Close the rear of a servo motor over its encoder, to IP65, at up to 85 °C. The cover must also stop the encoder lead from being pulled out with 100 N. Volume is 20,000 a year.

Datum: the bracket's rear face, z rearward, y up. The bracket is 80 mm across, with its corners cut back to 25.5 mm from the middle.

- Register: 73.97 mm, 4.5 high, with a 1.5 mm O-ring at z = 1 to 3 on a 71.7 mm groove floor.
- M2.5 threads, 5 deep, at (21.5, 35.5) and every 90°.
- M3 screw heads, 5.5 × 3 mm, on the face at (-21.5, 35.5) and every 90°.
- Encoder: 48 mm across, up to z = 15.4.
- Lead: 6.3 mm, leaving upward at 60° to the top and leaning forward, crossing y = 39.5 at z = 9. Its ferrule inside is 8 mm across.
- Lead cap: 25 × 16 mm foot at y = 39.5, from z = 1.5; 2.2 mm tapping screws at x = ±9.8, z = 9.5, reaching 6.3 mm in.
- Grommet: NBR, tight on the lead, pressed by the cap onto the face at y = 39.5; its foot is 11.6 mm across and runs from z = 3.6 to 15.4.

Behind the datum there is 37 mm of room.

A closed box with a side outlet suits injection moulding, with one slide for the lead's seat. PBT-GF30 V0 gives a stiff, flame-retardant wall at 85 °C.

The bore is 74.2 mm at the register. That leaves the O-ring 1.24 mm of its 1.5, a squeeze of 17%. The cover is 19 mm long with a 2.2 mm end wall, so its ceiling clears the encoder by 1.4 mm.

The slot for the lead is 9 mm along the axis and 6.7 across. The slanted 6.3 mm lead passes; the 8 mm ferrule does not, so a pull ends in the wall. The slot runs from z = 5.2 to 14.2, so the grommet overlaps it by at least 1.2 mm all round and keeps the water out.

The cap's pilot holes are 1.85 mm wide and 6.8 deep. They end blind in two inner ribs, so the screws make no leak.

Notches 3.6 mm deep clear the bracket's screw heads. The cover's own screws sit in 5 mm counterbores over a 3.5 mm floor, which gives an M2.5 × 8 screw 4.5 mm of thread. The other shoulders are cored out to even the walls.

The part in FreeCAD (millimetres):

```python
"""Encoder cover."""

import math
import FreeCAD as App
import Part
from FreeCAD import Vector

SQUARE = 80
HALF = SQUARE / 2
SHOULDER = 25.5  # from the middle to the side of a corner recess
SHOULDER_R = 4
RECESS_R = 8
TIE_ACROSS, TIE_OUT = 21.5, 35.5  # screw places, one in each shoulder
TIES_LEFT = [(-TIE_ACROSS, TIE_OUT), (-TIE_OUT, -TIE_ACROSS), (TIE_ACROSS, -TIE_OUT), (TIE_OUT, TIE_ACROSS)]
TIES_RIGHT = [(-x, y) for x, y in TIES_LEFT]
MOULD_DRAFT = 1
CLEAR = {2.2: 2.5, 2.5: 2.9, 3: 3.4, 4: 4.5}  # clearance drills
SPIGOT_L = 4.5
FLANGE_T = 10
FRAME_L = 108
REAR_BORE = 74
BRACKET_AT = FLANGE_T + FRAME_L
BRACKET_T = 5
COVER_AT = BRACKET_AT + BRACKET_T
COVER_L = 19
COVER_DRAFT, COVER_EDGE_R = 0.6, 0.8
COVER_END, COVER_PLAY = 2.2, 0.1
NOTCH_DEEP, NOTCH_R, NOTCH_FROM = 3.6, 38.5, (15, 31)  # clears the bracket's screws
COVER_SCREW, COVER_FLOOR, COVER_COUNTERBORE = (2.5, 8), 3.5, 5
CORING_XY, CORING_D = (15.6, 36.7), 2.8
HOOD_AT = 124.5
HOOD_W = 25
HOOD_L = 16
HOOD_SINK = 0.5
HOOD_SCREWS = [(9.8, 8), (-9.8, 8)]
HOOD_NOTCH_Z = 3.2
HOOD_SCREW, HOOD_PILOT, HOOD_RIB_H = (2.2, 9.5), 1.85, 5.4
SIGNAL_SLOT_Y, SIGNAL_SLOT = 8.2, (9, 6.7)  # in the cover's wall: it passes the lead, but not its ferrule
Z_AXIS = Vector(0, 0, 1)


def slope(angle, height):
    return height * math.tan(math.radians(angle))


def rounded_outline(corners, z):
    """A closed level outline with right-angled corners, each given as (x, y, radius)."""
    points = [Vector(x, y, z) for x, y, radius in corners]
    count = len(points)
    arcs = []
    for i, corner in enumerate(points):
        radius = corners[i][2]
        back = (points[i - 1] - corner).normalize()
        ahead = (points[(i + 1) % count] - corner).normalize()
        middle = corner + (back + ahead) * (radius * (1 - math.sqrt(0.5)))
        arcs.append((corner + back * radius, middle, corner + ahead * radius))
    edges = []
    for i, (start, middle, end) in enumerate(arcs):
        edges.append(Part.Arc(start, middle, end).toShape())
        edges.append(Part.LineSegment(end, arcs[(i + 1) % count][0]).toShape())
    return Part.Wire(edges)


def body_outline(z=0, inset=0):
    """The square with four recessed corners that flange, frame, bracket and cover share."""
    out, side = HALF - inset, SHOULDER - inset
    quarter = [(out, side, SHOULDER_R - inset), (side, side, RECESS_R + inset), (side, out, SHOULDER_R - inset)]
    corners = []
    for c, s in [(1, 0), (0, 1), (-1, 0), (0, -1)]:
        corners += [(x * c - y * s, x * s + y * c, radius) for x, y, radius in quarter]
    return rounded_outline(corners, z)


def rib_outline(x, y, z, inset=0):
    w, h = HOOD_SCREW[0] - inset, HOOD_RIB_H - inset
    radius = 1.5 - inset
    return rounded_outline(
        [(x + w, y + h, radius), (x - w, y + h, radius), (x - w, y - h, radius), (x + w, y - h, radius)], z
    )


def notch_outline(z=0, inset=0):
    x1, y0 = -NOTCH_FROM[0] - inset, NOTCH_FROM[1] + inset
    x0, y1 = -NOTCH_FROM[0] - 14 + inset, NOTCH_FROM[1] + 12 - inset
    return Part.makePolygon(
        [Vector(x0, y0, z), Vector(x1, y0, z), Vector(x1, y1, z), Vector(x0, y1, z), Vector(x0, y0, z)]
    )


def slot_outline(centre, inset=0):
    """The lead's slot, upright in a plane across Y."""
    length, width = SIGNAL_SLOT
    c, r = (length - width) / 2, width / 2 - inset
    a, b = centre + Vector(r, 0, -c), centre + Vector(r, 0, c)
    d, e = centre + Vector(-r, 0, c), centre + Vector(-r, 0, -c)
    return Part.Wire([
        Part.LineSegment(a, b).toShape(),
        Part.Arc(b, centre + Vector(0, 0, c + r), d).toShape(),
        Part.LineSegment(d, e).toShape(),
        Part.Arc(e, centre + Vector(0, 0, -c - r), a).toShape(),
    ])


def on_cover_top(x, y):
    """A place of the encoder outlet, on its seat, in the cover's coordinates."""
    return Vector(-x, HALF - HOOD_SINK, HOOD_AT - COVER_AT + y)


def cover_room():
    """All that is hollow toward the motor: the encoder's room, the notches over the bracket's screws and the coring of the shoulders."""
    r, deep = REAR_BORE / 2 + COVER_PLAY, COVER_L - COVER_END
    end = r - slope(COVER_DRAFT, deep)
    room = Part.makeCone(r, end, deep - 0.8, Vector(0, 0, 0.8))
    room = room.makeFillet(1.2, [e for e in room.Edges if e.BoundBox.ZMin > deep - 0.01])
    room = room.fuse(Part.makeCone(r + 0.3, r, 0.8))

    # ribs for the outlet's screws
    low = SPIGOT_L + 1.5
    inset = slope(COVER_DRAFT, deep - low)
    ribs = [
        Part.makeLoft([rib_outline(x, r, low, inset), rib_outline(x, r, deep)], True, True)
        for x, y in HOOD_SCREWS
    ]
    room = room.cut(ribs)

    inset = slope(MOULD_DRAFT, NOTCH_DEEP)
    notch = Part.makeLoft([notch_outline(), notch_outline(NOTCH_DEEP, inset)], True, True)
    notch = notch.cut(Part.makeCone(NOTCH_R, NOTCH_R + inset, NOTCH_DEEP))
    hollows = [notch.rotated(Vector(), Z_AXIS, angle) for angle in (0, 90, 180, 270)]

    narrowing = slope(COVER_DRAFT, deep)
    for x, y in TIES_LEFT:
        hollows.append(Part.makeCone(COVER_COUNTERBORE / 2, COVER_COUNTERBORE / 2 - narrowing, deep, Vector(x, y, 0)))
    x, y = CORING_XY
    for place in (Vector(x, y, 0), Vector(-x, y, 0)):
        coring = Part.makeCone(CORING_D / 2, CORING_D / 2 - narrowing, deep, place)
        hollows += [coring.rotated(Vector(), Z_AXIS, angle) for angle in (0, 90, 180, 270)]
    return room.multiFuse(hollows).removeSplitter()


def cover_outlet_seat(reach=1):
    """The sunk seat of the encoder outlet, with the lead's slot and two blind pilot holes."""
    w, l = HOOD_W + 0.3, HOOD_L + 0.3
    seat = Part.makeBox(w, reach, l, on_cover_top(0, HOOD_L / 2) - Vector(w / 2, 0, l / 2))
    centre = on_cover_top(0, SIGNAL_SLOT_Y)
    slot = Part.makeLoft(
        [slot_outline(centre), slot_outline(centre - Vector(0, 4, 0), slope(MOULD_DRAFT, 4))], True, True
    )
    pilots = [
        Part.makeCylinder(HOOD_PILOT / 2, HOOD_SCREW[1] - HOOD_NOTCH_Z + 0.5, on_cover_top(*p), Vector(0, -1, 0))
        for p in HOOD_SCREWS
    ]
    return seat.multiFuse([slot] + pilots).removeSplitter()


r, deep = COVER_COUNTERBORE / 2, COVER_L - COVER_FLOOR
cover = Part.makeLoft([body_outline(), body_outline(COVER_L, slope(COVER_DRAFT, COVER_L))], True, True)
cover = cover.makeFillet(COVER_EDGE_R, [e for e in cover.Edges if e.BoundBox.ZMin > COVER_L - 0.01])
cover = cover.cut(cover_room())
cover = cover.cut(cover_outlet_seat())
clear_r = CLEAR[COVER_SCREW[0]] / 2
for x, y in TIES_RIGHT:
    cover = cover.cut(Part.makeCone(r, r + slope(COVER_DRAFT, deep), deep, Vector(x, y, COVER_FLOOR)))
    cover = cover.cut(Part.makeCone(clear_r, clear_r + 0.05, COVER_FLOOR, Vector(x, y, 0)))

result = cover.removeSplitter()
Part.show(result)
```
